In a four-line terminal base, this conductor joins a raised screw clamp to a contact spring near the rail. With X from the base's middle and Y from the rail face, the clamp's axis is at X 27. Its cage window, 3 mm wide, spans Y 22.6 to 26.4 when open, and a gauge 2.8 mm high has to pass under the conductor. An M2.5 screw bears on top with up to 1 kN. The spring's foot is 5.3 mm long, centred on X 16.5, and is welded on at Y 3.5. Another line's bar slants below at 45°, its upper face on the line Y = X - 18.5; an insulating wall of 0.8 mm with 0.1 mm play on both sides must fit between. The line carries 5 A and impulses of 2.5 kA, 10/350 µs. Production takes 800,000 a year.

Brass strip, 2.6 x 0.8 mm, fits the 3 mm window with 0.2 mm to spare on each side. It leaves 2.9 mm under it for the wire, and its 2.1 mm² suits the current.

The strip needs three bends: a flat tongue in the clamp, a straight drop at X 23.9, a 45° slant, and a flat shelf for the spring. The slant runs parallel to the bar below, with 2.6 / √2 - 0.8 = 1.04 mm between their faces, just enough for the wall and its play. All bends have a 1 mm inside radius, above the strip's thickness, so a progressive die can form them without cracking.

Two grooves, 0.4 mm wide and 0.2 mm deep, lie across the middle of the tongue's underside and bite into the wire. The bar is symmetrical across its width, so the same piece serves either side of the base. It is silver plated after the spring is welded on.

The model, in CadQuery:

```python
"""Upper bar."""

import math

import cadquery as cq

PLAY = 0.1
TOP = 36
OUTER = 16.5
LIP = 1.2
SHANK = 6.8
HEAD_H = 1.5
BAR_T = 0.8
CAGE_L = 4
BAR_R = 1
BAR_W = 2.6
OPENING = 2.9
HEAD_Y = OPENING + BAR_T + SHANK
LIP_Y = HEAD_Y + HEAD_H + 2 * PLAY
HIGH = (27, TOP - LIP - LIP_Y)
TONGUE = OPENING + BAR_T / 2
SHELF = 3.1
UPPER_KNEE = 19.6
DROP = 23.9
UPPER_PATH = [(HIGH[0] + CAGE_L / 2, HIGH[1] + TONGUE), (DROP, HIGH[1] + TONGUE),
              (DROP, SHELF + DROP - UPPER_KNEE), (UPPER_KNEE, SHELF), (OUTER - 1.5, SHELF)]
SERRATIONS, SERRATION_L, SERRATION_W, SERRATION_DEEP = (0.9, 2.6), 1.4, 0.4, 0.2


def corners(points):
    """Selects the edges across the strip at the given corners of its edge view."""
    selector = cq.selectors.NearestToPointSelector((*points[0], 0))
    for point in points[1:]:
        selector = selector + cq.selectors.NearestToPointSelector((*point, 0))
    return selector


(x, y), top, bend, knee, end = UPPER_PATH
half = BAR_T / 2
miter = half * math.tan(math.radians(22.5))  # shift of the corners at the 45 degree bends

inside = [(top[0] + half, top[1] - half),
          (bend[0] - half, bend[1] + miter),
          (knee[0] - miter, knee[1] + half)]
outside = [(top[0] - half, top[1] + half),
           (bend[0] + half, bend[1] - miter),
           (knee[0] + miter, knee[1] - half)]

bent = (
    cq.Workplane("XY")
    .polyline([
        (x, y + half), outside[0], inside[1], inside[2], (end[0], end[1] + half),
        (end[0], end[1] - half), outside[2], outside[1], inside[0], (x, y - half),
    ])
    .close()
    .extrude(BAR_W / 2, both=True)
)
bent = bent.edges(corners(inside)).fillet(BAR_R)
bent = bent.edges(corners(outside)).fillet(BAR_R + BAR_T)

serrations = (
    cq.Workplane("XY")
    .pushPoints([(x - at, y - BAR_T / 2) for at in SERRATIONS])
    .box(SERRATION_W, 2 * SERRATION_DEEP, SERRATION_L)
)

result = bent.cut(serrations)
```
